Front housing of a geared servo unit. It fixes the unit behind a machine wall and carries the output shaft. Datum: the wall's rear face; depths run rearwards, negative ones forwards.

- Wall: 93 mm locating hole; four M10 threads on a 162 circle, at the corners of a square.
- Bearings, back to back, thrust both ways: 55 outside from -2 to 11, and 62 outside from 13 to 27.
- Shaft seal: 55 outside, from -11 to -4.
- Next housing: 129.5 across, 0.5 gasket from 25, register bore 99.5 down to 31. Eight M8 x 60 screws on a 114 circle, 22.5° off the square's axes, enter from the wall side; their threads start at 63. A lever must part the joint.
- An 80 mm plate turns from 27.5 rearwards. Pulleys begin at -15.5.
- Width: 155 at most.
- Loads: 155 N m; 1,500 N across the shaft at -40.
- Washdown. 3,000 a year.

Stiff, true bearing seats matter most, so this is a sand casting in grey iron, turned and milled. A 2 mm web with a 50 mm bore stands between the bearings and takes their thrust both ways. Seal and front bearing share one 55 mm bore, cut in one pass.

The flange is 137 square and 12 thick. Friction carries the torque: 155 / 0.081 / 0.15 / 4 = 3.2 kN of clamping per M10 screw, well within its reach.

The M8 heads must not touch the wall. They sit in 13.5 mm recesses, 18 deep, on 7 mm of iron, and the 60 mm screws then hold 15 mm of thread. Behind the flange only 1 mm of wall remains outside each recess, which I accept because it carries no load.

A 99.48 spigot centres the next housing. Its inside flares from 84 to 88, clear of the turning plate. Two slots, 1.5 deep, take the lever.

Bare grey iron rusts under washdown, so the nose, the body, the lever's slots and the flange's back and edges get epoxy paint, about 0.1 thick. The bores, the spigot, the 93 mm boss, both joint faces and the screws' seats are masked, which keeps the paint out of every fit and clamped joint. What stays bare lies in a joint, under a screw's head or inside, behind the shaft seal.

CAD program (CadQuery, mm):

```python
"""Output casing. Its epoxy paint, about 0.1 thick, is not drawn; the fits, joint faces and screws' seats stay bare."""

import math
import cadquery as cq

REGISTER_PLAY = 0.02  # H6 on h6, fine-turned and gauged, between the reducer's housings
LEAD_IN = 0.5
CLEARANCE = {3: 3.4, 4: 4.5, 5: 5.5, 8: 9}
FRONT_BEARING = (30, 55, 13)  # 7006 B, back to back with the next
BACK_BEARING = (35, 62, 14)  # 7007 B
FLANGE_W, FLANGE_T, FLANGE_R = 137, 12, 8
MOUNT_PCD, MOUNT_D = 162, 11
BOSS_D, BOSS_H, BOSS_R = 93, 3.5, 2
NOSE_D, NOSE_AT, NOSE_R = 64, -11, 8
BODY_D = 129.5
BODY_CHAMFER = 0.3
CASING_L = 25
BOLTS, BOLT_PCD, BOLT_PHASE = 8, 114, 22.5
RECESS_D = 13.5
RECESS_DEPTH, CASING_WEB_BORE = 18, 50
PRY_W, PRY_DEPTH, PRY_REACH, PRY_R = 10, 1.5, 6, 3.5  # two slots for a lever at the rear joint
REGISTER_D = 99.5
FRONT_BEARING_AT, CASING_WEB_T = -2, 2
BACK_BEARING_AT = FRONT_BEARING_AT + FRONT_BEARING[2] + CASING_WEB_T
HUB_END_AT = BACK_BEARING_AT + BACK_BEARING[2]
SPIGOT_END_AT = 30.5
CARRIER_D = 80

# The (radius, z) corners of the turned contours, with their chamfers worked in
SPIGOT_R = (REGISTER_D - REGISTER_PLAY) / 2
CASING_OUTSIDE = [
    (NOSE_D / 2, NOSE_AT),
    (BOSS_D / 2, -BOSS_H),
    (BOSS_D / 2, 0),
    (BODY_D / 2, 0),
    (BODY_D / 2, CASING_L - BODY_CHAMFER),
    (BODY_D / 2 - BODY_CHAMFER, CASING_L),
    (SPIGOT_R, CASING_L),
    (SPIGOT_R, SPIGOT_END_AT - LEAD_IN),
    (SPIGOT_R - LEAD_IN, SPIGOT_END_AT),
]
CASING_BORE = [
    (FRONT_BEARING[1] / 2 + LEAD_IN, NOSE_AT),
    (FRONT_BEARING[1] / 2, NOSE_AT + LEAD_IN),
    (FRONT_BEARING[1] / 2, FRONT_BEARING_AT + FRONT_BEARING[2]),
    (CASING_WEB_BORE / 2, FRONT_BEARING_AT + FRONT_BEARING[2]),
    (CASING_WEB_BORE / 2, BACK_BEARING_AT),
    (BACK_BEARING[1] / 2, BACK_BEARING_AT),
    (BACK_BEARING[1] / 2, HUB_END_AT - LEAD_IN),
    (BACK_BEARING[1] / 2 + LEAD_IN, HUB_END_AT),
    (CARRIER_D / 2 + 2, HUB_END_AT),
    (CARRIER_D / 2 + 4, SPIGOT_END_AT),
]

flange = (
    cq.Workplane("XY")
    .box(FLANGE_W, FLANGE_W, FLANGE_T, centered=(True, True, False))
    .edges("|Z")
    .fillet(FLANGE_R)
    .cut(cq.Workplane("XY").circle(BOSS_D / 2).extrude(FLANGE_T))
)

body = (
    cq.Workplane("XZ")
    .polyline(CASING_OUTSIDE + CASING_BORE[::-1])
    .close()
    .revolve(360, (0, 0, 0), (0, 1, 0))
)
body = body.faces("<Z").edges(cq.selectors.RadiusNthSelector(-1)).fillet(NOSE_R)
body = (
    body.edges("%CIRCLE")
    .filter(lambda e: math.isclose(e.Center().z, -BOSS_H, abs_tol=1e-4))
    .fillet(BOSS_R)
)

mount_holes = (
    cq.Workplane("XY")
    .polarArray(MOUNT_PCD / 2, 45, 360, 4)
    .circle(MOUNT_D / 2)
    .extrude(CASING_L)
)
bolt_holes = (
    cq.Workplane("XY")
    .polarArray(BOLT_PCD / 2, BOLT_PHASE, 360, BOLTS)
    .circle(CLEARANCE[8] / 2)
    .extrude(CASING_L)
)
recesses = (
    cq.Workplane("XY")
    .polarArray(BOLT_PCD / 2, BOLT_PHASE, 360, BOLTS)
    .circle(RECESS_D / 2)
    .extrude(RECESS_DEPTH)
)
pry_slots = (
    cq.Workplane("XY", origin=(0, 0, CASING_L - PRY_DEPTH))
    .pushPoints([(BODY_D / 2 + PRY_R, 0), (-BODY_D / 2 - PRY_R, 0)])
    .rect(2 * PRY_REACH + 2 * PRY_R, PRY_W)
    .extrude(PRY_DEPTH)
    .edges("|Z")
    .fillet(PRY_R)
)

result = (
    flange.union(body)
    .cut(mount_holes)
    .cut(bolt_holes)
    .cut(recesses)
    .cut(pry_slots)
)
```
